A mower's cutter motor, 57 mm across and 55 long, stands shaft down in this cup, which rises and falls 40 mm. A 22 mm collar round the shaft stands 2 mm out of the motor's face and centres it. From the motor's seat on its axis, x toward the lifting cam and z up: two greased 8 mm rods stand at x 55, y ±36; a 6 mm pin at z 75 must reach x 57.6, where the cam, whose rim comes to x 53.1, carries it at about x 55; and lid bosses over the rods begin at z 111.5 in the top position, while the bosses that hold the rods' feet end at z 69.5 in the lowest. Motor screws (M4) and screws for a guard below (3.5 mm) alternate on one 38 mm circle; the guard's top is at z -11.5, and between it and the cup a bellows' bead at radius 32.2 needs 2.3 mm of height. The cup passes a 71 mm hole, carries about 1 kg and 0.4 N m, and keeps hose water from the motor's side; 100,000 a year.

Sliding on steel, heat from the motor and a steady load suit glass-filled nylon. The cup is moulded 69 mm across, 1 mm clear of the hole all round, with a 3.2 mm wall, which thins to 2.6 mm from the pin up to the rim, and a 4.5 mm floor.

The guides are 41 mm long. The cutter's weight hangs 55 mm from the rods, so its moment presses the guides' ends with 55/41 = 1.3 times the weight. At a friction of 0.15 that adds 0.4 of the weight to the lift, and the cup can't jam. The cam's push acts in line with the rods, so a hard turn doesn't cock it either. The guides are drilled to 8.25 mm after moulding, since draft would leave them loose at one end. A side core forms the pin's hole.

A groove for a 48 x 2 O-ring surrounds all the floor's holes, so one ring seals eight screws and the shaft's hole; the motor's own seal closes the shaft. Four bosses stand on the guard and leave the bead its 2.3 mm.

CAD program (FreeCAD, mm):

```python
"""Carrier, in its top position. z is measured from the ground, so the motor's seat, the brief's z 0, lies at z = 97 here; x and y are the brief's."""

import math
import FreeCAD as App
import Part
from FreeCAD import Vector

DISC_X = -100
DIAL_X = -46
DIAL_Y = -55
PILOT = 2.9
BOSS = 8
PIN_DRAFT = 0.55                                 # of core pins and of faces that seat
GUARD_Z = 83
CUP_D, CUP_FLOOR, CUP_TOP, PIN_Z, FLOOR_T = 69, 97, 202, 172, 4.5
ROD_X, ROD_Y, GUIDE_BORE = 55, 36, 8.25           # the greased rods stand in line with the cam pin's bearing, so its push doesn't cock the carrier
GUIDE = (PIN_Z - 5, CUP_TOP + 6)                  # the ends of the carrier's two guides
BLADE_PCD_MOTOR = 38
BEAD_H = 3
BEAD_SQUEEZE = 0.7
CAM_R = 24
CAM_SPAN = math.hypot(DIAL_Y, DIAL_X - DISC_X)
X, Z = Vector(1, 0, 0), Vector(0, 0, 1)


def tan(degrees):
    return math.tan(math.radians(degrees))


def polar(r, degrees):
    return r * math.cos(math.radians(degrees)), r * math.sin(math.radians(degrees))


def post(x, y, z0, z1, d, draft):
    """A round boss or hole, d across at z0, narrowing by the draft toward z1."""
    h = abs(z1 - z0)
    return Part.makeCone(d / 2, d / 2 - h * tan(draft), h, Vector(x, y, z0), Vector(0, 0, math.copysign(1, z1 - z0)))


def cored(x, y, z0, z1, d=PILOT):
    """The hole that a core pin leaves, d across at its mouth z0."""
    return post(x, y, z0, z1, d, PIN_DRAFT)


def rib(a, b, z0, z1, t, draft=0.6):
    """A straight rib from a to b, t thick at its root z0."""
    length, h = math.hypot(b[0] - a[0], b[1] - a[1]), z1 - z0
    inset = h * tan(draft)
    wedge = Part.makeWedge(0, 0, -t / 2, inset - t / 2, inset, length, h, t / 2, t / 2 - inset, length - inset)
    angle = math.degrees(math.atan2(b[1] - a[1], b[0] - a[0]))
    # the wedge narrows along its y, which is turned up to z
    wedge.Placement = App.Placement(Vector(a[0], a[1], z0), App.Rotation(Z, angle) * App.Rotation(X, 90))
    return wedge


def revolved(points):
    """A profile of (radius, z) or (radius, z, corner radius), revolved about z."""
    flat = [Vector(p[0], 0, p[1]) for p in points]
    edges, ends = [], []
    for k, p in enumerate(points):
        corner = flat[k]
        if len(p) == 3:
            r = p[2]
            u = (corner - flat[k - 1]).normalize()
            v = (flat[(k + 1) % len(flat)] - corner).normalize()
            half = u.getAngle(v) / 2
            middle = corner + (v - u).normalize() * (r / math.cos(half) - r)
            ends.append((corner - u * (r * math.tan(half)), middle, corner + v * (r * math.tan(half))))
        else:
            ends.append((corner,))
    for here, after in zip(ends, ends[1:] + ends[:1]):
        if len(here) == 3:
            edges.append(Part.Arc(*here).toShape())
        edges.append(Part.LineSegment(here[-1], after[0]).toShape())
    return Part.Face(Part.Wire(edges)).revolve(Vector(0, 0, 0), Z, 360)


MOTOR_SCREWS, GUARD_SCREWS = ([polar(BLADE_PCD_MOTOR / 2, first + 90 * k) for k in range(4)] for first in (45, 0))
PIN_TIP = CAM_SPAN - CAM_R + 4.5
GUARD_TOP = GUARD_Z + 2.5


def carrier_moulding():
    """The blade motor's cup."""
    r, foot, floor = CUP_D / 2, GUARD_TOP + BEAD_H - BEAD_SQUEEZE, CUP_FLOOR - FLOOR_T

    def lean(z):
        return (z - PIN_Z) * tan(0.55)

    cup = revolved([(0, floor), (r - 4, floor, 1), (r - 3.8, foot), (r + lean(foot), foot, 0.5), (r, PIN_Z), (r - lean(CUP_TOP), CUP_TOP), (0, CUP_TOP)])
    added = [post(ROD_X, y, PIN_Z, z, 15, 0.6) for y in (ROD_Y, -ROD_Y) for z in GUIDE]
    added += [rib(polar(r - 2, s * a), (ROD_X + u, s * (ROD_Y + v)), PIN_Z, CUP_TOP - 4, 3) for s in (1, -1) for a, u, v in ((18, 0, -5), (56, -4, 3))]
    added += [post(x, y, floor + 1, GUARD_TOP, BOSS, 1) for x, y in GUARD_SCREWS]
    added.append(Part.makeCylinder(12.4 / 2, CAM_SPAN - CAM_R - 1.5 - (r - 3), Vector(r - 3, 0, PIN_Z), X))
    added.append(rib((r - 3, 0), (r + 13, 0), PIN_Z + 4, CUP_TOP - 8, 3))
    cup = cup.multiFuse(added).removeSplitter()

    cup = cup.cut(revolved([(0, CUP_FLOOR), (r - 3.2 + lean(CUP_FLOOR), CUP_FLOOR, 1), (r - 3.2 + lean(CUP_TOP), CUP_TOP), (0, CUP_TOP)]))
    cup = cup.cut(revolved([(23.8, CUP_FLOOR), (24, CUP_FLOOR - 1.5), (26.5, CUP_FLOOR - 1.5), (26.7, CUP_FLOOR)]))   # groove for ORING 48x2, round all the floor's holes

    holes = [post(ROD_X, y, PIN_Z, z, GUIDE_BORE - 1.1, -PIN_DRAFT) for y in (ROD_Y, -ROD_Y) for z in GUIDE]
    holes.append(Part.makeCylinder(5.95 / 2, 22, Vector(PIN_TIP - 22, 0, PIN_Z), X))
    holes.append(cored(0, 0, CUP_FLOOR, floor, 22.3))
    holes += [cored(x, y, floor, CUP_FLOOR, 4.5) for x, y in MOTOR_SCREWS]
    holes += [cored(x, y, GUARD_TOP, CUP_FLOOR) for x, y in GUARD_SCREWS]
    for hole in holes:
        cup = cup.cut(hole)
    return cup.removeSplitter()


cup = carrier_moulding()
for y in (ROD_Y, -ROD_Y):
    cup = cup.cut(Part.makeCylinder(GUIDE_BORE / 2, GUIDE[1] - GUIDE[0], Vector(ROD_X, y, GUIDE[0])))

result = cup.removeSplitter()
Part.show(result)
```
